Please design the piece that joins two landing legs to the hub plate of a small aircraft. There's one on each side, 40 a year.

Measure from a point on the plate's underside, 74 mm from the aircraft's middle plane.
- The plate is 2 mm thick, with 4.5 mm holes at 0 and ±30 mm along the aircraft.
- The legs are aluminium tubes, 14 mm across with 1 mm walls. They run outward, level, at ±30 mm, with their axes 13 mm under the plate. Each has a 4.5 mm cross hole at the datum's distance.
- A winch can pull the aircraft down on its legs. That bends each leg with 17 N m where it leaves the piece.
- A battery's side is 29 mm inboard of the datum; a shell's floor is 34.5 mm below the plate. The shell's side slopes up and outward from there: 28 mm below the plate, and 37 mm from the datum toward the tail, its inside is 13.5 mm outboard of the datum.
- A bent leg must be replaceable.

Both legs together try to tip the piece with 34 N m. It is 24 mm deep, so it pries on the plate over 12 mm and pulls with 34 / 0.012 = 2.8 kN. Three M4 screws share that, under 1 kN each.

Two of them do double duty. A screw at each leg passes the plate, the upper half of the block and the tube, and bites in an M4 thread in the 8 mm of metal under the leg. So it also pins the leg against turning and pulling out. The third goes into a blind M4 thread between the legs.

The leg seats are 14.1 mm bores right through, chamfered at the outboard mouths, where the legs enter; the 0.1 mm is for adhesive, which heat releases when a leg is changed. At 80 × 24 × 28 mm the block clears the battery by 17 mm and the shell's floor by 6.5 mm, but the shell's side by only about 1 mm, at the lower outboard edge. It is milled from 6061 bar and anodised.

The model, in CadQuery:

```python
"""Leg block."""

import math
import cadquery as cq

BOTH = (1, -1)
PITCH = {3: 0.5, 4: 0.7, 5: 0.8, 6: 1, 8: 1.25, 10: 1.5, 12: 1.5, 20: 1.5, 22: 1}
CLEAR = {3: 3.4, 4: 4.5, 5: 5.5, 6: 6.6, 8: 9, 10: 11}
LEAD_IN = 0.5  # chamfer at the mouth of a bore
ARM_Z = 297
SADDLE = (12, 48, 18)
CENTRE_T = 2
LOWER_Z = ARM_Z - SADDLE[2] - CENTRE_T
LEG_D = 14
LEG_X = 30
LEG_Z = LOWER_Z - 13
LEG_BLOCK = (80, 24, 28)
GLUE_GAP = 0.1


def tapped_hole(d, depth, thread):
    """A blind tapped hole down from the origin; it runs on at its core size and ends in the drill's point."""
    core = (d - PITCH[d]) / 2
    point = core * math.tan(math.radians(31))
    return (
        cq.Workplane("XZ")
        .polyline([(0, 0), (d / 2, 0), (d / 2, -thread), (core, -thread), (core, -depth), (0, -depth - point)])
        .close()
        .revolve(360, (0, 0, 0), (0, 1, 0))
    )


LEG_DROP = LOWER_Z - LEG_Z


def make_leg_block():
    holder = (
        cq.Workplane("XY")
        .box(*LEG_BLOCK)
        .translate((0, 0, -LEG_BLOCK[2] / 2))
        .edges("|Y")
        .fillet(4)
    )
    seats = (
        cq.Workplane("XZ", origin=(0, LEG_BLOCK[1] / 2, 0))
        .pushPoints([(s * LEG_X, -LEG_DROP) for s in BOTH])
        .circle((LEG_D + GLUE_GAP) / 2)
        .extrude(LEG_BLOCK[1])
    )
    holder = (
        holder.cut(seats)
        .faces(">Y")
        .edges("%CIRCLE")
        .edges(cq.selectors.RadiusNthSelector(-1))
        .chamfer(LEAD_IN)
    )
    screws = [(s * LEG_X, 0) for s in BOTH]
    clearance = cq.Workplane("XY").pushPoints(screws).circle(CLEAR[4] / 2).extrude(-LEG_DROP)
    threads = (
        cq.Workplane("XY", origin=(0, 0, -LEG_BLOCK[2]))
        .pushPoints(screws)
        .circle(4 / 2)
        .extrude(LEG_BLOCK[2] - LEG_DROP)
    )
    return holder.cut(clearance).cut(threads).cut(tapped_hole(4, 16, 12))


result = make_leg_block()
```
